A hollow robot joint needs a shaft from its frameless motor to its strain wave gear, turning at about 2000 turns a minute with up to 1.4 N m; 240 a year. Along the axis from the gear's seat, output positive: two 20 × 32 × 7 bearings at −6.1 to 0.9 and −40.3 to −33.3; a rotor of 40 mm bore and 18 mm length, to be bonded, centred at −18.5; the gear's wave generator at 15 to 25, and a brake disc at −48 to −40.3, both with 19 mm bores and a flat 9.05 mm from the axis. An encoder hub of 18.95 mm bore is pressed on from −52.5 to −48. A grease seal for 18 mm runs at 28. The generator pushes toward the output. A slowly turning cable tube of 15 mm passes through the middle.

Almost everything here is round and must run true together, so the shaft is turned from C45, and the seats of bearings, generator and hub are ground, as is the seal track. The bore is 16 mm, which leaves 0.5 mm round the cable tube.

Bearing seats are 20.01 mm, a light press fit, against shoulders of 23 mm. The rotor seat is 39.94 mm, which leaves room for adhesive; a 43 mm collar sets the rotor's place.

The generator's seat is 19.025 mm, tight in its bore. A flat 9 mm from the axis drives it, and a second one drives the brake disc. The wall under the flat is 1 mm: 1400 / (2 × 240 × 1) = 3 MPa of shear, so a thin wall is enough. A groove of 18.3 × 0.6 mm holds a retaining ring against the generator's thrust. Beyond it, the nose steps down to 18 mm for the seal. C45 as turned is too soft for this track: it has about 200 HB, which is under 20 HRC, where a rotary seal asks for at least 45 HRC. At 1.9 m/s the lip would wear a groove in it and let grease through to the brake. So the nose is induction-hardened, and tempered to 45 to 50 HRC, before it is ground; the retaining ring's groove is then cut with a carbide tool.

The model, in CadQuery:

```python
"""Motor shaft 20. stock: for grinding, on the seats of bearings, wave generator and encoder hub, and on the seal's track; with stock, the retaining ring's groove is not yet cut. The nose is hardened to 45 to 50 HRC with stock on it."""

import cadquery as cq

FLOAT = 0.02
BOND = 0.06
TIGHT = 0.01
CAP_T = 5.5
BEARING_D = 20
BEARING_W = 7
BEARING_PROUD = 0.8  # the rear one stands out of its wall, and centres the brake that clamps it
SPRING_H = 0.6
SEAL_D = 18
SEAL_W = 3
SHAFT_BORE, SHAFT_END, SHAFT_FLAT, SHAFT_SHOULDER = 16, 19, 9, 23
CAM_TIGHT = 0.025  # the wave generator's seat is p5, and tight in any H7 bore
CIRCLIP_GROOVE, CIRCLIP_WIDE, CIRCLIP_LAND = 18.3, 0.6, 1  # single-turn spiral retaining ring for a 19 mm shaft
PILOT_H = 2
TAIL_W = 4

# Sizes of the cartridge: gear, motor and brake as sold, and the faces that follow from them.
gear_high, stack, wound, bore, brake = 29, 14, 24, 40, 15
motor_z = -CAP_T - 1 - wound / 2
wall_z = motor_z - wound / 2 - 1
back_z = wall_z - BEARING_W - 1
bearing_z, brake_z = back_z - BEARING_PROUD, back_z - brake
lip_z, tail_z = bearing_z + BEARING_W, brake_z + TAIL_W / 2 + 0.5


def half_section(*corners):
    """The outline that a turned piece is revolved from; a corner is (diameter, z) or (diameter, z, chamfer)."""
    spots, points = [cq.Vector(c[0] / 2, c[1]) for c in corners], []
    for k, (spot, corner) in enumerate(zip(spots, corners)):
        if corner[2:]:
            points += [spot + (spots[j % len(spots)] - spot).normalized() * corner[2] for j in (k - 1, k + 1)]
        else:
            points.append(spot)
    return cq.Workplane("XZ").polyline(points).close()


stock = 0

top, wave, rotor, nose, front = gear_high - 4, gear_high - 14, stack / 2 + 2, gear_high - PILOT_H + SEAL_W - 0.6, -CAP_T - SPRING_H
seat, cam, tail, lead = BEARING_D + TIGHT + stock, SHAFT_END + CAM_TIGHT + stock, SHAFT_END - FLOAT + stock, 0.25
land = top + CIRCLIP_WIDE + CIRCLIP_LAND

shaft = half_section(
    (SHAFT_BORE, nose, 0.2),
    (SEAL_D + stock, nose, lead),
    (SEAL_D + stock, land),
    (cam, land, lead),
    (cam, wave),
    (seat, wave, lead),
    (seat, front),
    (SHAFT_SHOULDER, front),
    (SHAFT_SHOULDER, motor_z + rotor + 1.5),
    (bore + 3, motor_z + rotor + 1.5),
    (bore + 3, motor_z + rotor),
    (bore - BOND, motor_z + rotor),
    (bore - BOND, motor_z - rotor, 0.5),
    (SHAFT_SHOULDER, motor_z - rotor),
    (SHAFT_SHOULDER, lip_z),
    (seat, lip_z),
    (seat, bearing_z, lead),
    (tail, bearing_z),
    (tail, tail_z, lead),
    (SHAFT_BORE, tail_z, 0.3),
).revolve(360, (0, 0, 0), (0, 1, 0))

if not stock:
    groove = half_section(
        (CIRCLIP_GROOVE, top), (seat, top), (seat, top + CIRCLIP_WIDE), (CIRCLIP_GROOVE, top + CIRCLIP_WIDE)
    ).revolve(360, (0, 0, 0), (0, 1, 0))
    shaft = shaft.cut(groove)

for low, high in ((wave, land), (tail_z, bearing_z)):  # flats that drive wave generator and brake disc
    flat = cq.Workplane("XY", origin=(SHAFT_FLAT + 2, 0, low)).box(4, SHAFT_END, high - low, centered=(True, True, False))
    shaft = shaft.cut(flat)

result = shaft
```
